In a rotary drive, a turning plate sits in the inner ring of its bearing. This part clamps that ring from the front and carries the seal. Distances run back from the plate's face.

- Plate: outside thread 50 × 0.75, down to 7.5.
- Bearing: front face at 9; inner ring 50 to 55 mm across.
- Fixed housing: a 60.5 mm bore from 6 back; its 76 mm collar begins at 6.
- Rubber seal: 55.7 mm bore, stretched on by hand, 66.5 mm outside; it needs the 3 mm ahead of the collar.
- Locking: a screw head that turns with the plate, 5.5 mm across, 22.6 mm from the axis, at 0.3 to 1.8. A spare screw seat lies 42° away.
- Tightened to 10 Nm with a pin wrench; takes 350 N along the axis.
- Visible and touched by hand.

We need 1,000 a year.

A nut that has to stay put at any angle needs many locking places. Thirty scallops, 6.4 mm across and 2 mm deep, open the bore to a radius of 26 mm. The screw head reaches 25.35 mm, so it sits in one and blocks the thread. The step is 12°. The spare seat lies three and a half scallops away and halves it to 6°, or 0.0125 mm of travel.

I turn the ring from 6061, mill the scallops, tumble it and anodise it. A 54.6 mm nose, 0.5 mm high, presses only on the 55 mm inner ring. The 57 mm hub stretches the seal by 1.3 mm and clears the housing's bore by 1.75 mm.

The front flange, 68 mm across, covers the seal. Its rim is bevelled, and its face lies 0.5 mm behind the plate's, so a tool rests on the plate alone. Two 2 mm holes, opposite each other, take the wrench.

CAD program (CadQuery, mm):

```python
"""Clamping ring. z runs back from its own front face, which lies 0.5 behind the plate's.

PLATE_AT, RING_AT and MAIN_AT count from the housing's mounting face, 10 behind the plate's face.
"""

import cadquery as cq
from math import cos, radians, sin, tan

DRILL_POINT = tan(radians(20)) / 2
LEAD_IN = 0.3
COLLAR_H = 4
SHOULDER_T = 3
MAIN_BORE = 50
PLATE_AHEAD = 10
LOCK_ANGLE = 246
ABUT_D = 54.6
RING_BEHIND = 0.5
RING_D, RING_T, RING_FACE_D, RING_BEVEL = 68, 2.5, 61.5, 2
SCALLOPS, SCALLOP_R, SCALLOP_D = 30, 22.8, 6.4
SCALLOP_DEPTH = 2
WRENCH_D, WRENCH_R, WRENCH_ANGLE = 2, 28.2, 96
WRENCH_DEPTH = 1.7
RING_HUB_D, RING_NOSE = 57, 0.5


def polar(radius, angle):
    return radius * cos(radians(angle)), radius * sin(radians(angle))


WRENCH_HOLES = [polar(WRENCH_R, WRENCH_ANGLE), polar(-WRENCH_R, WRENCH_ANGLE)]
PLATE_AT = -PLATE_AHEAD
RING_AT = PLATE_AT + RING_BEHIND
MAIN_AT = SHOULDER_T - COLLAR_H
RING_L = MAIN_AT - RING_AT


def turned(*corners):
    """A turned piece, from the corners (diameter, z) of its section."""
    return (
        cq.Workplane("XZ")
        .polyline([(d / 2, z) for d, z in corners])
        .close()
        .revolve(360, (0, 0), (0, 1))
    )


def drilled(d, depth):
    return turned((0, 0), (d, 0), (d, depth), (0, depth + DRILL_POINT * d))


ring = turned(
    (MAIN_BORE, 0),
    (RING_FACE_D, 0),
    (RING_D, RING_BEVEL),
    (RING_D, RING_T),
    (RING_HUB_D, RING_T),
    (RING_HUB_D, RING_L - RING_NOSE - LEAD_IN),
    (RING_HUB_D - 2 * LEAD_IN, RING_L - RING_NOSE),
    (ABUT_D, RING_L - RING_NOSE),
    (ABUT_D, RING_L),
    (MAIN_BORE + 2 * LEAD_IN, RING_L),
    (MAIN_BORE, RING_L - LEAD_IN),
)

scallop = cq.Workplane("XY").circle(SCALLOP_D / 2).extrude(SCALLOP_DEPTH)
for i in range(SCALLOPS):
    x, y = polar(SCALLOP_R, LOCK_ANGLE + i * 360 / SCALLOPS)
    ring = ring.cut(scallop.translate((x, y, 0)))

wrench_hole = drilled(WRENCH_D, WRENCH_DEPTH)
for x, y in WRENCH_HOLES:
    ring = ring.cut(wrench_hole.translate((x, y, 0)))

result = ring
```
